A quadcopter's nose camera tilts in a two-part drum, and this is the half that carries the camera; 100,000 are needed a year. In mm from the crossing of tilt axis x (left) and lens axis z, y up when level, it meets the rear half at z 0, where 1.7 screws arrive at (8.9, 5.5) and (−8.9, −5.5), turns in 6.2 bores in cheeks 27 apart, with a wall 13 behind the axis, and drives from a gear at x 15.2 to 17.4 with a 5.12 bore and 3.52 flats, pressed on, at up to 12 mN·m. It holds a camera 8 × 8 × 3.5 with a barrel 6.6 × 2.8 and a 1 mm cable leaving toward −x, carries a ring of 9.1 bore and a bezel 18 across, clocked at (7.3, 0), and must stop 3° beyond 27° up and straight down against cheek ribs 3 thick, starting 4.9 behind the axis and reaching 10.2 above and below it.

Splitting the drum on its tilt axis lets each trunnion be moulded as two halves without side cores. I use ABS, drawn along the lens, with a 1.2 mm wall.

The drum has a radius of 12.2 mm, which leaves 0.8 mm to the wall behind it, and is 24 mm wide between the cheeks. The left trunnion ends in a flatted key for the gear. The right one is hollow, so the cable leaves along the axis and twists instead of bending.

An 18 mm boss reaches z 13.2. Inside it four ribs centre the camera with 0.15 mm a side, and its shoulder rests at z 12. A short hood outside centres the ring, and a 1 mm pin clocks the bezel.

Two lugs on each side meet the cheek ribs. The upper stop has the smaller lever, 8.3 mm, where the drive's 12 mN·m makes 1.4 N, shared by both sides.

The part in FreeCAD (millimetres):

```python
"""Drum front."""

import math
import FreeCAD as App
import Part
from FreeCAD import Vector

PILOT = 1.35
PILOT_DEPTH = 5.6
BOSS = 3.5
DRAFT = 0.6  # bosses, ribs and core pins
WALL = 1.2
SLOT_HALF = 13.5
DRUM_R = 12.2
DRUM_HALF = 12
TRUNNION_D = 6
STOP_REACH = 9.6
STOP_W = 3
LUG_FACE = 4.4
DRUM_SCREWS = [(8.9, 5.5), (-8.9, -5.5)]
BOSS_FACE = 13.2
BOSS_R = 9
HOOD_FACE = 14.9
LENS_RING_D = (9.1, 11.2)
BEZEL_PIN = (7.3, 0)  # clocks the bezel's notches
CAMERA_W = 8
BARREL_D = 6.6
CAMERA_SEAT = BOSS_FACE - WALL
GEAR_X = (15.2, 17.4)
KEY_D, KEY_FLATS = 5.2, 3.6


def slope(degrees):
    return math.tan(math.radians(degrees))


def posts(spots, d, tip, root, draft=DRAFT):
    """Round bosses or core pins along z: d across at the tip, growing toward the root."""
    high, way = abs(root - tip), math.copysign(1, root - tip)
    return [Part.makeCone(d / 2, d / 2 + high * slope(draft), high, Vector(x, y, tip), Vector(0, 0, way)) for x, y in spots]


def pilots(spots, mouth, way=1):
    """Core pins for the screws' holes, from a boss's mouth along z."""
    return posts(spots, PILOT - 0.1, mouth + way * PILOT_DEPTH, mouth - way, 0.5)


def rib(xs, ys, tip, root, draft=DRAFT):
    """A rib or a pocket's steel along z: xs by ys at the tip, growing toward the root."""
    grow = abs(root - tip) * slope(draft)
    sections = []
    for z, more in ((tip, 0), (root, grow)):
        x0, x1 = min(xs) - more, max(xs) + more
        y0, y1 = min(ys) - more, max(ys) + more
        sections.append(Part.makePolygon([Vector(x0, y0, z), Vector(x1, y0, z), Vector(x1, y1, z), Vector(x0, y1, z), Vector(x0, y0, z)]))
    return Part.makeLoft(sections, True, True)


def pair(solid):
    """A feature and its mirror image on the other side."""
    return [solid, solid.mirror(Vector(0, 0, 0), Vector(1, 0, 0))]


def turned(points, angle):
    """A profile in the XY plane, revolved about the x axis."""
    corners = [Vector(x, y, 0) for x, y in points]
    face = Part.Face(Part.makePolygon(corners + corners[:1]))
    return face.revolve(Vector(0, 0, 0), Vector(1, 0, 0), angle)


def half_drum():
    """Half of the drum's shell with half of each trunnion, on the +z side of the split."""
    journal, collar = TRUNNION_D / 2, SLOT_HALF - 0.15
    half = turned([(0.2 - GEAR_X[0], 0), (GEAR_X[1], 0), (GEAR_X[1], KEY_D / 2 - 0.3), (GEAR_X[1] - 0.3, KEY_D / 2), (GEAR_X[0], KEY_D / 2), (GEAR_X[0], journal),
                   (collar, journal), (collar, 4.2), (DRUM_HALF, 4.2), (DRUM_HALF - 0.15, DRUM_R - 0.4), (DRUM_HALF - 0.55, DRUM_R),
                   (0.55 - DRUM_HALF, DRUM_R), (0.15 - DRUM_HALF, DRUM_R - 0.4), (-DRUM_HALF, 4.2), (-collar, 4.2), (-collar, journal), (0.2 - GEAR_X[0], journal)], 180)
    return half.cut(rib((GEAR_X[0], 20), (-4, 4), KEY_FLATS / 2, 4)).removeSplitter()  # flat for the gear


def drum_room():
    """The drum's inside, with the bore for the camera's cable in the right trunnion."""
    inner, end = DRUM_R - WALL, DRUM_HALF - WALL
    return turned([(-20, 0), (end, 0), (end - 0.2, inner), (0.2 - end, inner), (-end, 2.2), (-end - 0.6, 1.6), (-20, 1.6)], 360)


def make_drum_front():
    room = drum_room()
    room = room.fuse(posts([(0, 0)], 2 * (BOSS_R - WALL), BOSS_FACE - WALL, 5, 2)).removeSplitter()
    # ribs that centre the camera
    camera_rib = rib((CAMERA_W / 2 + 0.15, 9), (-0.5, 0.5), CAMERA_SEAT - 2.6, BOSS_FACE)
    room = room.cut([camera_rib.rotated(Vector(0, 0, 0), Vector(0, 0, 1), angle) for angle in (0, 90, 180, 270)])
    room = room.cut(posts(DRUM_SCREWS, BOSS, -1, DRUM_R))
    room = room.cut([rib((x, 1.4 * x), (y - 1.3, y + 1.3), 0.5, DRUM_R) for x, y in DRUM_SCREWS]).removeSplitter()

    front = half_drum()
    front = front.fuse(posts([(0, 0)], 2 * BOSS_R, BOSS_FACE, 5, 4)).removeSplitter()
    beside = (DRUM_HALF - 0.6, SLOT_HALF - 0.4)  # lugs for the lower and the upper stop
    front = front.fuse(pair(rib(beside, (-LUG_FACE, STOP_W - LUG_FACE), STOP_REACH, 0)) + pair(rib(beside, (STOP_REACH - 4, STOP_REACH), STOP_W, 0))).removeSplitter()
    front = front.fuse(posts([(0, 0)], LENS_RING_D[0] - 0.24, HOOD_FACE, BOSS_FACE - 0.2) + posts([BEZEL_PIN], 1, BOSS_FACE + 0.8, BOSS_FACE - 0.2)).removeSplitter()
    front = front.cut(room)
    front = front.cut(posts([(0, 0)], BARREL_D + 0.2, HOOD_FACE + 1, 10))
    front = front.cut(pilots(DRUM_SCREWS, 0))
    return front.removeSplitter()


result = make_drum_front()
Part.show(result)
```
